Under a robot's belly, a metal hatch closes the opening for its battery. The robot drives through puddles and mud, so the joint needs a seal.

- The opening in the floor is 182 × 114 mm, with corners of 2.5 mm radius.
- The hatch has a recess for the seal, 190 × 124 mm and 1.4 mm deep, with 6.5 mm corners. Around the recess, metal meets metal.
- Six hand screws outside the recess pull the hatch up. They are tightened by finger only. Their M4 clinch nuts sit in holes through the floor and are open to the inside of the hull.
- The battery passes through the opening at every change and must not catch the seal.
- The hatch is opened several times a week.
- 20 a year.

Finger-tight screws cannot squeeze solid rubber, so I choose closed-cell foam, which seals at a low force and soaks up no water.

It is 2 mm thick in a recess of 1.4 mm. Because the hatch stops metal to metal, the squeeze is always 30%, however hard the screws are turned.

The outline follows the recess with 0.2 mm to spare all round. The inside follows the opening exactly, so nothing reaches into the battery's way. That leaves a band 3.8 mm wide at the ends and 4.8 mm along the sides.

It is cut by laser as one closed ring, without joints at the corners where water would enter, and bonded to the hatch so that it comes away with it.

The ring does not seal the six screws. They stand outside it, and through open nuts water can creep along their threads into the hull. So I ask the floor's designer for closed-end M4 clinch nuts in these six places, deep enough for the 5 mm of screw that stands above the floor's underside. Water in the threads then stops at the closed end, and the gasket keeps its shape.

The model, in build123d:

```python
"""Hatch gasket."""

from functools import cache
from build123d import *

BATTERY = (180, 112, 62)
HATCH = (194, 128, 4)
GASKET_T = 2


def heading(way):
    """The unit vector of a way such as "-Y"."""
    return Vector(*[float(way[0] + "1") * (way[1] == axis) for axis in "XYZ"]) if isinstance(way, str) else Vector(way).normalized()


def level(axis, at):
    """The sketch plane square to an axis; its coordinates are the other two, in their order."""
    return {"X": Plane.YZ.offset(at), "Y": Plane.XZ.offset(-at), "Z": Plane.XY.offset(at)}[axis]


def outline(*corners, r=0):
    """A polygon; a corner's third number is its own radius."""
    with BuildSketch() as sketch:
        Polygon(*[c[:2] for c in corners], align=None)
        for c in corners:
            if radius := c[2] if len(c) > 2 else r:
                fillet(sketch.vertices().sort_by_distance((*c[:2], 0))[0], radius)
    return sketch.sketch


def oblong(a0, a1, b0, b1, r=0):
    return outline((a0, b0), (a1, b0), (a1, b1), (a0, b1), r=r)


def pad(sketch, axis, start, end, mode=Mode.ADD, on=Location()):
    """Extrudes a sketch along an axis, from one coordinate to another."""
    along = (on * Pos(heading("+" + axis))).position - on.position
    extrude(on * (level(axis, min(start, end)) * sketch), abs(end - start), dir=along, mode=mode)


def centred(size, grow=0, r=0):
    return oblong(-size[0] / 2 - grow, size[0] / 2 + grow, -size[1] / 2 - grow, size[1] / 2 + grow, r)


def battery_way():
    return centred(BATTERY, 1, 2.5)


@cache
def make_hatch_gasket():
    """Closed-cell foam, squeezed 30%."""
    with BuildPart() as gasket:
        pad(centred(HATCH, -2.2, 6.5) - battery_way(), "Z", 0, GASKET_T)
    return gasket.part


result = make_hatch_gasket()
```
